- Guides the left side of a drawer that slides out 310 mm, then tilts down 41 degrees.
- Datum: x outward from the enclosure's middle, y rearward from its front edge, z up from the pan's underside.
- Drawer: a steel runner 5 wide, underside at z = 3.5, outer face at x = 213.5. A 6 mm pin at z = 7.5 reaches x = 218 and travels from y = 325 to 15. The drawer then turns about y = -4, z = 3.5.
- Pan: floor top at z = 1.5, side face at x = 220, with a 1.5 mm inside radius between them. The side's top front corner is cut back 10 mm. The floor is open ahead of y = 15.
- Cover wall: inner face at x = 218.5, lower edge at z = 14, from y = 22 rearward.
- Four M3 screws from outside at y = 31, 94, 243 and 389, z = 18. The sheets have round holes for the front two and slots 5.5 mm long for the rear two, so that the rail can shrink and swell.
- A trough passes over at z = 26.5. Nothing may go below z = -2.1.
- The drawer must stay shut by itself, and stop level about 220 mm out until lifted.
- Load: 700 N at pin and nose, drawer hanging. Indoor, damp air possible.
- 4,000 a year.

Guide, stops, catch and spring fit in one moulding, so the rail is injection moulded in PA6-GF30. The glass is there for the 700 N at the nose.

The track is 6.6 mm high for the 6 mm pin. At its front it curves up on a 19.4 mm radius about the tipping point, and its closed end stops the tilt. The runner slides on a 6 mm wide ledge. The nose has a 2 mm radius and a 42-degree bevel, one degree steeper than the tilt, so that the loaded runner lies along it and not on its thin tip. A 1.2 mm cove relieves the nose's root.

A 2 mm step in the track's roof catches the lifted pin. Farther back, a 3 mm thick spring arm holds the drawer shut: it lifts 2.4 mm over about 34.6 mm, a strain of 0.9%.

The back steps out under the cover's wall, which holds the rail down. Above the track the rail is cored to a 2 mm web, with 10 mm bosses for heat-set inserts.

CAD program (CadQuery, mm):

```python
"""Left rail. Here x runs rearward and y up, like the brief's y and z; z = 0 is the rail's face, 214.2 from the middle. Outward is +z until the last line mirrors the part, then -z."""

import cadquery as cq
from math import atan2, cos, hypot, radians, sin, tan

T, R = 1.5, 1.5  # the pan's and cover's sheet: thickness, inside radius of a bend
WALL, ROOT_R, DRAFT = 2.5, 1, 1
HALF = 220
WALL_Z = 14
FOOT_Y = 22
PAN_REAR = 396
PAN_CHAMFER = 10
CORNER_Y = 15
SCREW_Y, SCREW_Z = (31, 94, 243, 389), 18
TILT, TRAVEL = 41, 310
RAIL_X = 214.2
RAIL_H = 25
RAIL_FRONT = -8
RAIL_REAR = PAN_REAR - 1
RAIL_WEB = 2
RAIL_W = HALF - T - RAIL_X  # from its face to the cover's foot
LEDGE_W, LEDGE_Z, NOSE_Y, NOSE_R, NOSE_Z = 6, 3.5, -4, 2, -2
NOSE_BEVEL, NOSE_COVE, POCKET_R = TILT + 1, 1.2, 3  # the bevel lies as the loaded drawer hangs
PIN_D = 6
PIN_PLAY, STOP_PLAY = 0.6, 0.2
PIN_LEVER, PIN_RISE = 19, 4  # the pin behind and above the nose
SHUT_Y, PIN_Z = NOSE_Y + PIN_LEVER + TRAVEL, LEDGE_Z + PIN_RISE  # the pin when the drawer is shut
TRACK_H = PIN_D + PIN_PLAY
ROOF_Z = PIN_Z + TRACK_H / 2
INSERT_D = 4
INSERT_BOSS = 10
CATCH_Y, CATCH_H, CATCH_L, CATCH_RAMP = 102, 2, 10, 20  # a step in the track's roof
DETENT_Y, DETENT_T, DETENT_GAP = SHUT_Y - 38, 3, 1.5  # a spring arm and its root
DETENT_W = RAIL_W - 0.5  # it rises clear of the cover's foot
DETENT_LIFT, DETENT_IN, DETENT_OUT = 2.4, 25, 57  # the tooth's ramps, in degrees
PLATE_Z = 13
ARM_H = PLATE_Z - T - LEDGE_Z
ARM_R = 0.5


def drafted(outline, depth, taper):
    """A prism down from the outline, which narrows by the taper and keeps its corners sharp."""
    near = outline.val()
    far = near.offset2D(-depth * tan(radians(taper)), "intersection")[0]
    return cq.Workplane(obj=cq.Solid.makeLoft([near, far.moved(cq.Location((0, 0, -depth)))]))


def polygon(points, z=0):
    return cq.Workplane("XY", origin=(0, 0, z)).polyline(points).close()


def rail_outline(inset=0):
    """The rail from the side; its foremost corner is cut back like the pan's."""
    front, rear = RAIL_FRONT + inset, RAIL_REAR - inset
    low, high = T + inset, RAIL_H - inset
    cut = PAN_CHAMFER - 0.6 * inset
    return [(front, low), (rear, low), (rear, high), (front + cut, high), (front, high - cut)]


def track(rim=0):
    # The pin runs straight, then swings up about the nose to the tilt stop
    lever, short = hypot(PIN_LEVER, PIN_RISE), PIN_PLAY / 2 - STOP_PLAY
    roof, end = ROOF_Z + rim, CATCH_Y + CATCH_L
    run = TRAVEL - short
    path = (
        cq.Workplane("XY")
        .pushPoints([(NOSE_Y + PIN_LEVER + run / 2, PIN_Z)])
        .slot2D(run + TRACK_H + 2 * rim, TRACK_H + 2 * rim)
        .extrude(RAIL_W)
    )

    def about_nose(radius, angle):
        return NOSE_Y + radius * cos(angle), LEDGE_Z + radius * sin(angle)

    half = PIN_D / 2 + STOP_PLAY + rim
    start = atan2(PIN_RISE, PIN_LEVER)
    stop = start + radians(TILT)
    middle, cap = (start + stop) / 2, atan2(half, lever)
    swing = (
        cq.Workplane("XY")
        .moveTo(*about_nose(lever + half, start))
        .threePointArc(about_nose(lever + half, middle), about_nose(lever + half, stop))
        .threePointArc(about_nose(hypot(lever, half), stop + cap), about_nose(lever - half, stop))
        .threePointArc(about_nose(lever - half, middle), about_nose(lever - half, start))
        .threePointArc(about_nose(hypot(lever, half), start - cap), about_nose(lever + half, start))
        .close()
        .extrude(RAIL_W)
    )
    # The overhanging drawer lifts its pins into this catch, and stays there until a hand takes its weight
    catch = polygon(
        [(CATCH_Y - rim, roof), (end + CATCH_RAMP, roof), (end, roof + CATCH_H), (CATCH_Y - rim, roof + CATCH_H)]
    ).extrude(RAIL_W)
    return path.union(swing).union(catch)


def detent_arm():
    # A length of the track's roof is a spring arm, whose tooth drops in front of the pin
    crest_z, ramp = PIN_Z + PIN_D / 2 - DETENT_LIFT, radians(DETENT_OUT)
    crest_y, high = SHUT_Y - (PIN_D / 2 + STOP_PLAY) / sin(ramp) + (crest_z - PIN_Z) / tan(ramp), ROOF_Z - crest_z
    tip_y, lead, top = crest_y + high / tan(ramp), high / tan(radians(DETENT_IN)), ROOF_Z + DETENT_T
    return [
        (DETENT_Y - WALL, ROOF_Z),
        (crest_y - lead, ROOF_Z),
        (crest_y, crest_z),
        (tip_y, ROOF_Z),
        (tip_y, top),
        (DETENT_Y - WALL, top),
    ]


def ledge():
    """Its nose is rounded and bevelled, and reaches down through the pan's corner."""
    tip_z, heel = LEDGE_Z - (NOSE_Y - RAIL_FRONT) * tan(radians(NOSE_BEVEL)), CORNER_Y - 0.2
    outline = polygon(
        [
            (RAIL_FRONT, NOSE_Z),
            (0, NOSE_Z),
            (heel, 0),
            (heel, T),
            (RAIL_REAR, T),
            (RAIL_REAR, LEDGE_Z),
            (NOSE_Y, LEDGE_Z),
            (RAIL_FRONT, tip_z),
        ],
        RAIL_W,
    )
    strip = drafted(outline, RAIL_W + LEDGE_W, DRAFT / 2)
    return strip.edges(cq.selectors.NearestToPointSelector((NOSE_Y, LEDGE_Z, 0))).fillet(NOSE_R)


def make_rail_right():
    """Sketched from the side; z runs outward from its face, and the cover's foot lies on its back."""
    screws, tail = [(y, SCREW_Z) for y in SCREW_Y], SHUT_Y + TRACK_H / 2 + WALL
    window_l = max(y for y, z in detent_arm()) + DETENT_GAP - DETENT_Y
    window_h = ROOF_Z + DETENT_T + DETENT_LIFT + 0.7 - PIN_Z

    nose = [(RAIL_FRONT, NOSE_Z), (NOSE_Y, NOSE_Z), (NOSE_Y, T)]
    rail = drafted(polygon(nose + rail_outline()[1:], RAIL_W), RAIL_W, DRAFT).union(ledge())
    face = rail.faces("|Z").faces("<Z[1]")
    rail = face.edges().filter(lambda edge: edge.Center().y < LEDGE_Z).fillet(NOSE_COVE)

    # The cove stays in the nose's root; along the ledge it is cut back to the runner's corner
    arm_room = (
        cq.Workplane("XY", origin=(0, LEDGE_Z + ARM_H / 2, -LEDGE_W / 2))
        .box(2 * RAIL_REAR, ARM_H, LEDGE_W)
        .edges("|X")
        .fillet(ARM_R)
    )
    rail = rail.cut(arm_room)

    # A flat web stands over the track, with a boss for each insert
    depth = RAIL_W - RAIL_WEB
    pocket = (
        polygon(rail_outline(WALL + 0.5))
        .extrude(depth)
        .edges("|Z and <X")
        .fillet(POCKET_R)
        .union(cq.Workplane("XY", origin=(FOOT_Y, ROOF_Z, 0)).box(RAIL_REAR, RAIL_H, depth, centered=False))
        .cut(cq.Workplane("XY", origin=(FOOT_Y, 0, 0)).box(RAIL_REAR, ROOF_Z + WALL, depth, centered=False))
        .cut(track(WALL))
        .cut(
            cq.Workplane("XY", origin=(DETENT_Y - 2 * WALL, PIN_Z, 0))
            .box(window_l + 3 * WALL, window_h - DETENT_GAP, depth, centered=False)
        )
        .cut(cq.Workplane("XY").pushPoints(screws).circle(INSERT_BOSS / 2).extrude(depth))
    )
    rail = rail.cut(pocket)

    tail_slot = (
        cq.Workplane("XY", origin=(tail, PIN_Z, 0))
        .box(RAIL_REAR - WALL - tail, TRACK_H, RAIL_W, centered=(False, True, False))
        .edges("|Z")
        .fillet(ROOT_R)
    )
    for slot in (track(), tail_slot):
        rail = rail.cut(drafted(slot.faces(">Z").wires(), RAIL_W, -DRAFT / 2))
    rail = rail.cut(cq.Workplane("XY").pushPoints(screws).circle(INSERT_D / 2).extrude(RAIL_W))

    # The track's floor reaches under the cover's foot, which holds the rail down
    floor = (
        polygon(rail_outline(), RAIL_W)
        .extrude(T)
        .cut(cq.Workplane("XY", origin=(FOOT_Y - 0.5, WALL_Z, RAIL_W)).box(RAIL_REAR, RAIL_H, T, centered=False))
    )
    rail = rail.union(floor)
    bend_room = cq.Workplane("YZ", origin=(0, T, RAIL_W + T)).polygon(4, 2 * R).extrude(RAIL_REAR, both=True)
    rail = rail.cut(bend_room)

    # The detent stands in a window; under it the track's floor still guides the pin's tip
    window = (
        cq.Workplane("XY", origin=(DETENT_Y, PIN_Z - 0.5, 0))
        .rect(window_l, window_h + 0.5, centered=False)
        .extrude(RAIL_W + T, taper=DRAFT / 2)
    )
    return rail.cut(window).union(drafted(polygon(detent_arm(), DETENT_W), DETENT_W, DRAFT / 2))


result = make_rail_right().mirror("XY")
```
